Each powered door of a delivery robot turns on an upright shaft, with its motor standing beside it. This wheel sits on the door shaft and meshes with a partner on the motor that will get the same teeth.

- Axes: 18 mm apart. The motor can be shifted slightly to set the backlash.
- Both shafts turn at the same speed, 6 rpm.
- The wheel sits on a bought tolerance ring, 8 × 7 mm, which needs an 8 H7 bore. The ring slips at 2 to 2.5 N m when someone forces the door.
- 11.9 mm of shaft stands free outside the bearing bracket.
- Indoors, with little lubrication.
- 12,000 wheels a year.

Equal speeds at 18 mm centres mean an 18 mm pitch circle. Module 1 gives 18 teeth, just enough to avoid undercut at a 20° pressure angle; module 1.5 would leave 12 teeth with weakened roots.

The slipping ring caps the load at 2.5 / 0.009 = 278 N on a tooth. A face 10 mm wide, which fits the free shaft, would bring the root stress to 278 / (10 × 1 × 0.31) = 90 MPa, but the 0.31 holds for a hobbed tooth with a rounded root. These flanks run straight down below the base circle; with sharp corners at their feet, the tooth would be only 1.5 mm thick there. With the load at the tip, 255 N act across the tooth 2.08 mm above that root: 6 × 255 × 2.08 / (10 × 1.5²) = 141 MPa, and a sharp corner raises it further. So the roots have fillets of 0.38 mm, which still clear the partner's tips. The weakest section is then 1.58 mm thick and 1.86 mm below the load, which gives 6 × 255 × 1.86 / (10 × 1.58²) = 114 MPa, comfortable for sintered steel. Between the tooth roots and the bore 3.75 mm of metal remains, so the ring's pressure does not spread the wheel.

With 12,000 a year, pressing and sintering gives finished teeth without cutting, and the pores can hold oil. The section is the same all the way through, as the press wants it. Teeth are 0.1 mm thin for backlash. Only the bore is reamed afterwards, because the slip torque depends on its size. Sharp edges would catch the ring when the wheel is pushed on, so each end has a 0.5 mm chamfer, cut along with the reaming. That leaves 9 mm of full bore for the 7 mm ring.

The part in FreeCAD (millimetres):

```python
"""Door gear."""

from math import acos, cos, pi, radians, sin, tan
import FreeCAD as App
import Part
from FreeCAD import Vector

MODULE = 1
TEETH = 18
GEAR_W = 10
BEARING_BORE = 8
ROOT_R = 0.38  # fillets at the tooth roots
LEAD_IN = 0.5  # chamfer at each end of the bore
Z = Vector(0, 0, 1)
SIDES = (1, -1)


def heading(bearing):
    return Vector(cos(radians(bearing)), sin(radians(bearing)), 0)


def gear_section():
    """Involute teeth at 20 degrees, thinned by 0.1 for backlash."""
    pitch = MODULE * TEETH / 2
    base, root, tip = pitch * cos(radians(20)), pitch - 1.25 * MODULE, pitch + MODULE
    foot = ((root + ROOT_R) ** 2 - ROOT_R ** 2) ** 0.5  # radius at which a root fillet meets the flank
    turn = acos(foot / (root + ROOT_R)) * 180 / pi  # from the flank to where the fillet meets the root circle
    involute = lambda r: tan(acos(base / r)) - acos(base / r)
    half = lambda r: ((pi * MODULE / 2 - 0.1) / (2 * pitch) + involute(pitch) - involute(max(r, base))) * 180 / pi
    edges = []
    for middle in range(0, 360, 360 // TEETH):
        at = lambda r, s, on=middle: heading(on + s * half(r)) * r
        flanks = []
        for s in SIDES:
            start, end = at(foot, s), at(root, s, middle + s * turn)
            centre = at(root + ROOT_R, s, middle + s * turn)
            bisector = (start - centre) + (end - centre)
            bisector.normalize()
            fillet = Part.Arc(start, centre + bisector * ROOT_R, end).toShape()
            line = Part.LineSegment(at(foot, s), at(base, s)).toShape()
            curve = Part.BSplineCurve()
            curve.interpolate([at(base + (tip - base) * k / 4, s) for k in range(5)])
            flanks.append([fillet, line, curve.toShape()])
        falling, rising = flanks
        tip_arc = Part.Arc(at(tip, -1), at(tip, 0), at(tip, 1)).toShape()
        root_arc = Part.Arc(at(root, 1, middle + turn), at(root, 0, middle + 180 / TEETH), at(root, -1, middle + 360 / TEETH - turn)).toShape()
        edges += rising + [tip_arc] + falling[::-1] + [root_arc]
    return Part.Face(Part.Wire(edges))


part = gear_section().extrude(Z * GEAR_W)
part = part.cut(Part.makeCylinder(BEARING_BORE / 2, GEAR_W))  # 8 H7 for the tolerance ring
bore_edges = [e for e in part.Edges if isinstance(e.Curve, Part.Circle) and abs(e.Curve.Radius - BEARING_BORE / 2) < 1e-6]
part = part.makeChamfer(LEAD_IN, bore_edges)  # leads the ring in from either end

result = part
Part.show(result)
```
